Disposable glue tips sit on a Luer taper, and pressure can push them off. Please design the small nut that keeps them on.

Measure from the nozzle's shoulder, where the taper begins. Above it the nozzle, which is of 303 stainless, carries an M9 x 0.75 male thread, 6 mm long with a 0.5 mm chamfer at its start; at +6 a larger nut blocks the way. Below, the seated tip has a round flange 7.8 mm in diameter and 1.5 mm thick, its top between −1 and −3 as hubs vary, then a hub of 6.5 mm.

Glue at 0.6 MPa pushes the tip off with about 9 N. The nut must also draw the hub up the taper. Operators remove it by hand several times a shift, often with glue on it, and wipe it with solvent. We need 300 a year.

Strength is no issue at 9 N; frequent handling of a fine thread is. The nozzle is of 303 stainless, and a nut of the same, wiped dry with solvent and screwed on and off all day, would tend to gall and seize on it. The nut is therefore turned from brass, which runs well on stainless. Its wall outside the M9 thread is 1.5 mm at 12 mm diameter, and 1.1 mm under the grooves of the knurl; at 9 N and finger torque that is ample in brass too.

An inner lip catches the tip's flange from below. Its 6.8 mm hole passes the 6.5 mm hub and leaves 0.5 mm of grip all round. The lip is 1.5 mm thick. Above it an 8.2 mm bore clears the flange, and the thread begins at the flange's upper face.

With the highest hub the nut ends at +5.5, so 0.5 mm remains to the larger nut. The tip is therefore tight on its taper before the nuts can meet. Between 3 and 5 mm of thread engages, at least four turns. A plain round outside would be too slippery with glue on it: fingers that pinch with, say, 50 N tighten it dry with about 0.3 N m (friction 0.5), but through wet glue (0.1) they can turn it with only 0.06 N m. The nut therefore has a straight knurl of 1 mm pitch, 0.4 mm deep, over the 8.2 mm between its outer chamfers; grip with glue on it is still to be tested.

The model, in build123d:

```python
"""Tip nut, of brass. Draws the tip onto its taper, so that the glue's pressure can't push it off.

The nozzle's shoulder lies at z = -35; the nut is drawn where the highest hub puts it.
"""

from build123d import *

G_EIGHTH = 9.73
PITCH = {3: 0.5, 4: 0.7, 5: 0.8, 6: 1, 9: 0.75, G_EIGHTH: 0.907, 14: 1, 15: 1.5, 20: 1, 52: 1.5, 55: 1.5}
CORE = {size: round(size - pitch, 1) for size, pitch in PITCH.items()}
NOZZLE_D = 9
TIP_FLANGE_Z = (-37.5, -36)
TIP_HUB_D = 6.5
TIP_NUT_D = 12
TIP_NUT_Z = (-39, -29.5)
TIP_NUT_KNURL = (38, 0.4)  # straight grooves at 1 mm pitch, and their depth


def outline(plane, corners, voids=()):
    """A polygon less its voids; a third number at a corner is its radius."""
    with BuildSketch(plane) as sketch:
        for loop, mode in [(corners, Mode.ADD), *[(void, Mode.SUBTRACT) for void in voids]]:
            area = sum(a[0] * b[1] - a[1] * b[0] for a, b in zip(loop, [*loop[1:], loop[0]]))
            Polygon(*[c[:2] for c in (loop if area > 0 else loop[::-1])], align=None, mode=mode)
            for corner in loop:
                if len(corner) == 3:
                    fillet(sketch.vertices().sort_by_distance((*corner[:2], 0))[0], corner[2])
    return sketch.sketch


def lathe(corners, mode=Mode.ADD):
    """Revolves (diameter, z) corners about z."""
    revolve(outline(Plane.XZ, [(c[0] / 2, *c[1:]) for c in corners]), Axis.Z, mode=mode)


(low, top), (floor, tapped), (grooves, deep), hole = TIP_NUT_Z, TIP_FLANGE_Z, TIP_NUT_KNURL, TIP_HUB_D + 0.3
with BuildPart() as nut:
    lathe([(hole, low), (TIP_NUT_D - 2, low), (TIP_NUT_D, low + 1), (TIP_NUT_D, top - 0.3), (TIP_NUT_D - 0.6, top), (NOZZLE_D, top), (NOZZLE_D, tapped),
           (CORE[NOZZLE_D], tapped), (CORE[NOZZLE_D], floor), (hole, floor)])
    with Locations((0, 0, (low + top) / 2)), PolarLocations(TIP_NUT_D / 2, grooves):  # 90 degree knurl, for fingers with glue on them
        Box(deep * 2 ** 0.5, deep * 2 ** 0.5, top - low + 1, rotation=(0, 0, 45), mode=Mode.SUBTRACT)

result = nut.part
```
